Two hard-case battery packs, each 130 mm long, 71 high, 54 deep and 0.69 kg, ride in line on a helicopter's flank at 132 mm pitch, and this part holds them there while crews change them by hand. Taking the packs' underside and the midpoint between them as datum, the frame offers four M3-tapped studs at ±72 mm, 80 mm up, and ±120 mm, 10 mm up, whose ends stand 4.5 mm inboard of the packs' inner faces; a spinning gear lies 6 mm below the packs. Each pack is held by two straps, 20 x 1.5 mm, 36 mm either side of its middle, over 3 mm non-slip pads; a hard landing reaches 8 g, and the yearly need is 40.

Sheet suits a shallow tray at 40 a year: it is laser-cut from 1.5 mm 5052, which folds to a 1.5 mm inside radius without cracking, and then floor and ends are bent up. At 8 g the two packs weigh 108 N, little for four M3 screws.

The back fills the 4.5 mm between studs and packs with its own 1.5 mm and the 3 mm pads. The floor lies one strap's thickness under the packs, and its underside still clears the gear by 3 mm. The ends stand 263 mm apart for 262 mm of packs, so these can't slide fore and aft. They start 6 mm above the floor, which keeps the folds from meeting in the corners.

Four slots, 22 mm wide, are cut through the fold itself, where each strap turns from floor to back. Windows lighten the back between the straps and leave flat lands for the pads. Two ears reach up to the higher studs.

CAD program (build123d, mm):

```python
"""Pack carrier.

The origin lies midway between the packs, on the floor's upper face (1.5 mm below the packs' underside)
and on the back's outboard face; x runs along the flank, y up and z outboard.
PACK_Y is measured aft from the rotor's mast, PACK_Z and the studs' heights from the ground.
"""

from build123d import *

CLEAR = {3: 3.4, 4: 4.5, 5: 5.5, 6: 6.6}
Y = Vector(0, 1, 0)
SIDES = (1, -1)
TRAY = 1.5
PACK = (54, 130, 71)
PACK_Y = (6, 138)
PACK_Z = 404
STRAP_W, STRAP_T, STRAP_PITCH = 20, 1.5, 72
CARRIER_Z = PACK_Z - STRAP_T
CARRIER_FLOOR, CARRIER_END, CARRIER_BEND, STRAP_SLOT = 46, (50, 6, 70), 1.5, (STRAP_W + 2, 4)
UPPER_STUDS = (72, 484)
LOWER_STUDS = (120, 414)


def outline(corners, radius=0):
    """A face through corners (x, y) or (x, y, radius)."""
    with BuildSketch() as sketch:
        turn = sum(a[0] * b[1] - a[1] * b[0] for a, b in zip(corners, corners[1:] + corners[:1]))
        Polygon(*[c[:2] for c in (corners if turn > 0 else corners[::-1])], align=None)
        for c in corners:
            if r := c[2] if len(c) > 2 else radius:
                fillet(sketch.vertices().sort_by_distance((c[0], c[1], 0))[0], r)
    return sketch.sketch


def mirrored(half):
    """The corners of a whole outline from those on the +x side."""
    return half + [(-c[0], *c[1:]) for c in half[::-1] if c[0]]


CARRIER_MID = sum(PACK_Y) / 2
STUDS = [(CARRIER_MID + s * y, z) for y, z in (UPPER_STUDS, LOWER_STUDS) for s in SIDES]
STRAPS = [y + s * STRAP_PITCH / 2 for y in PACK_Y for s in SIDES]
CARRIER_L, CARRIER_H = PACK_Y[1] - PACK_Y[0] + PACK[1] + 1, UPPER_STUDS[1] - CARRIER_Z + 7


def carrier_back():
    """The carrier's upright face, from its floor up."""
    ear, top = UPPER_STUDS[0], CARRIER_END[2]
    with BuildSketch() as sketch:
        add(outline(mirrored([(CARRIER_L / 2 - CARRIER_BEND, CARRIER_BEND), (CARRIER_L / 2 - CARRIER_BEND, top), (ear + 14, top, 4), (ear + 7, CARRIER_H, 5), (ear - 7, CARRIER_H, 5), (ear - 14, top, 4)])))
        with Locations(*[(y - CARRIER_MID, z - CARRIER_Z) for y, z in STUDS]):
            Circle(CLEAR[3] / 2, mode=Mode.SUBTRACT)
        with Locations((0, top / 2 + 1)):
            RectangleRounded(34, 48, 6, mode=Mode.SUBTRACT)
            with GridLocations(PACK_Y[1] - PACK_Y[0], 0, 2, 1):
                RectangleRounded(46, 48, 6, mode=Mode.SUBTRACT)
    return sketch.sketch


bend = CARRIER_BEND
with BuildPart() as part:
    extrude(carrier_back(), amount=-TRAY)
    floor = outline([(-TRAY, bend), (-TRAY, -TRAY, bend + TRAY - 0.001), (CARRIER_FLOOR, -TRAY), (CARRIER_FLOOR, 0), (0, 0, bend - 0.001), (0, bend)])
    extrude(Plane.ZY * floor, amount=CARRIER_L / 2 - bend, both=True)
    for s in SIDES:
        x, (reach, low, high) = s * CARRIER_L / 2, CARRIER_END
        end = outline([(x - s * bend, -TRAY), (x + s * TRAY, -TRAY, bend + TRAY - 0.001), (x + s * TRAY, reach), (x, reach), (x, 0, bend - 0.001), (x - s * bend, 0)])
        extrude(Plane.XZ.offset(-high) * end, amount=high - low, dir=-Y)
    with Locations(*[(y - CARRIER_MID, 0) for y in STRAPS]):
        Box(STRAP_SLOT[0], 2 * STRAP_SLOT[1], 2 * STRAP_SLOT[1], mode=Mode.SUBTRACT)

result = part.part
```
